Where a rudder stock passes through the bottom of a small catamaran's hull, something has to hold its lower bearing and keep the hull dry. That's this part; two a year.

All in mm: y aft of the bow, z up.

- The hull's halves meet on the centreline. The seam needs backing from y 860 to the transom at y 998. Outside of the keel: z 212 at y 860, 220 at 948, 224 at 998. Wall 0.9, glue 0.1. The bottom rises about 4 at 12 off the centreline.
- The stock is upright at y 948, through a 12.9 round opening in the keel.
- Its bush is pressed in from below: 10.08 diameter for a seat reamed to 10, 6 long, flange face at z 215.
- A rudder tube, 12.7 outside and 9.7 inside, stands on this part at z 226. Water fills the tube; the hull stays dry.
- The bush takes 42 N sideways and 2 N upward.

Three jobs meet here: backing the seam, filling the opening and holding the bearing in line with the tube. One print in PA12 does all three and leaves no joint between them to leak.

A T-shaped strap, 12 mm wide with a 1.2 mm web, laps the seam to the transom. At the stock it thickens to a collar 24 x 28 mm, flat on top at z 226, which spreads the side load into the thin shells. A 12.7 mm spigot fills the keel opening and reaches down to z 215.

The bush seat is printed small and reamed to 10 mm, which leaves a 1.35 mm wall in the spigot. Above it stands a socket 10 mm deep, bored 12.95 mm for the tube with room for glue. The step between the two bores is the floor that the tube stands on. Both mouths have a lead-in.

The part in CadQuery (millimetres):

```python
"""Stern shoe. Bonded to both shells round their keel opening, which its spigot fills. It holds the lower bush, and the rudder tube is bonded in its socket."""

import math
import cadquery as cq

HULL_LENGTH = 1000
WALL = 0.9
GLUE_LINE = 0.1
INSIDE = WALL + GLUE_LINE
LINES_TOP, LINES_LAP = 322, 5  # the hull's surface runs on past the sheer and the centre plane
STATIONS = [(-12, 221, 34, -3, 3.6, 0), (-5, 220, 41, 2, 3.6, 5), (8, 219, 53, 5.5, 3.4, 8), (36, 216, 79, 10, 2.8, 12), (85, 212, 118, 16, 2.3, 11),
            (150, 208, 172, 24, 2.2, 4), (230, 203, 240, 33, 2.2, 1), (330, 199, 330, 41, 2.3, 0), (450, 196, 450, 47, 2.4, 0),
            (580, 197, 580, 48, 2.5, 0), (720, 203, 720, 46, 2.5, 0), (860, 212, 860, 41, 2.5, 0), (1010, 225, 1010, 33, 2.5, 0)]
LEVELS = (0.002, 0.012, 0.035, 0.075, 0.14, 0.23, 0.35, 0.5, 0.64, 0.76, 0.86, 0.94, 0.998)
PLY = 2
KEELSON_W, KEELSON_T, KEELSON_WEB, KEELSON_H = 12, 1, 1.2, 7
SHOE_START = 860
BUSH_D = 10
STOCK_Y = 948
TUBE_D = 12.7
TUBE_Z = (226, 354)
SHOE_FOOT, SHOE_COLLAR, SHOE_SOCKET = 215, (24, 28), (16.5, 10)
BOND_FIT = 0.25


def slab(x0, x1, y0, y1, z0, z1):
    return cq.Workplane("XY", origin=(x0, y0, z0)).box(x1 - x0, y1 - y0, z1 - z0, centered=False)


def boss(d, z, length):
    return cq.Workplane("XY", origin=(0, STOCK_Y, z)).circle(d / 2).extrude(length)


def station_points(row, inset):
    keel_y, keel_z, top_y, breadth, full, tumble = row
    plane = cq.Plane((0, keel_y, keel_z), (1, 0, 0), (0, keel_z - LINES_TOP, top_y - keel_y))
    height = math.hypot(top_y - keel_y, LINES_TOP - keel_z)

    def spot(v):
        return cq.Vector((breadth + LINES_LAP) * (1 - (1 - v) ** full) ** (1 / full) - LINES_LAP - tumble * v ** 8, v * height, 0)

    ways = [(spot(v + 0.001) - spot(v - 0.001)).normalized() for v in LEVELS]
    return [plane.toWorldCoords(spot(v) + cq.Vector(-way.y, way.x, 0) * inset) for v, way in zip(LEVELS, ways)]


def faired(points):
    return cq.Face.makeSplineApprox(points, tol=0.02, minDeg=3, maxDeg=3)


def half_body(inset=0.0):
    """All that lies inboard of the port surface of a hull, moved in by inset."""
    return cq.Solid.extrudeLinear(faired([station_points(row, inset) for row in STATIONS]), cq.Vector(-110, 0, 0))


def keel(y):
    (y0, z0, *_), (y1, z1, *_) = next((a, b) for a, b in zip(STATIONS, STATIONS[1:]) if y <= b[0])
    return round(z0 + (z1 - z0) * (y - y0) / (y1 - y0))


def keel_strap(y0, y1):
    """The port half of a T that laps the keel seam; its underside is still to be faired."""
    web = (
        cq.Workplane("YZ")
        .polyline([(y1, 180), (y1, keel(y1) + KEELSON_H), (y0, keel(y0) + KEELSON_H), (y0, 180)])
        .close()
        .extrude(KEELSON_WEB / 2)
    )
    return slab(0, KEELSON_W / 2, y0, y1, 180, 240).cut(half_body(INSIDE + KEELSON_T)).union(web)


collar = slab(0, SHOE_COLLAR[0] / 2, STOCK_Y - SHOE_COLLAR[1] / 2, STOCK_Y + SHOE_COLLAR[1] / 2, 180, TUBE_Z[0])

# bush bore and tube socket, each with its lead-in
bush_r, socket_r = BUSH_D / 2, (TUBE_D + BOND_FIT) / 2
socket_top = TUBE_Z[0] + SHOE_SOCKET[1]
bore = (
    cq.Workplane("XZ", origin=(0, STOCK_Y, 0))
    .polyline([
        (0, SHOE_FOOT),
        (bush_r + 0.3, SHOE_FOOT),
        (bush_r, SHOE_FOOT + 0.3),
        (bush_r, TUBE_Z[0]),
        (socket_r, TUBE_Z[0]),
        (socket_r, socket_top - 0.4),
        (socket_r + 0.4, socket_top),
        (0, socket_top),
    ])
    .close()
    .revolve(360, (0, 0, 0), (0, 1, 0))
)

result = (
    keel_strap(SHOE_START, HULL_LENGTH - PLY)
    .union(collar)
    .intersect(half_body(INSIDE))
    .mirror("YZ", union=True)
    .union(boss(TUBE_D, SHOE_FOOT, TUBE_Z[0] - SHOE_FOOT))
    .union(boss(SHOE_SOCKET[0], TUBE_Z[0], SHOE_SOCKET[1]))
    .cut(bore)
)
```
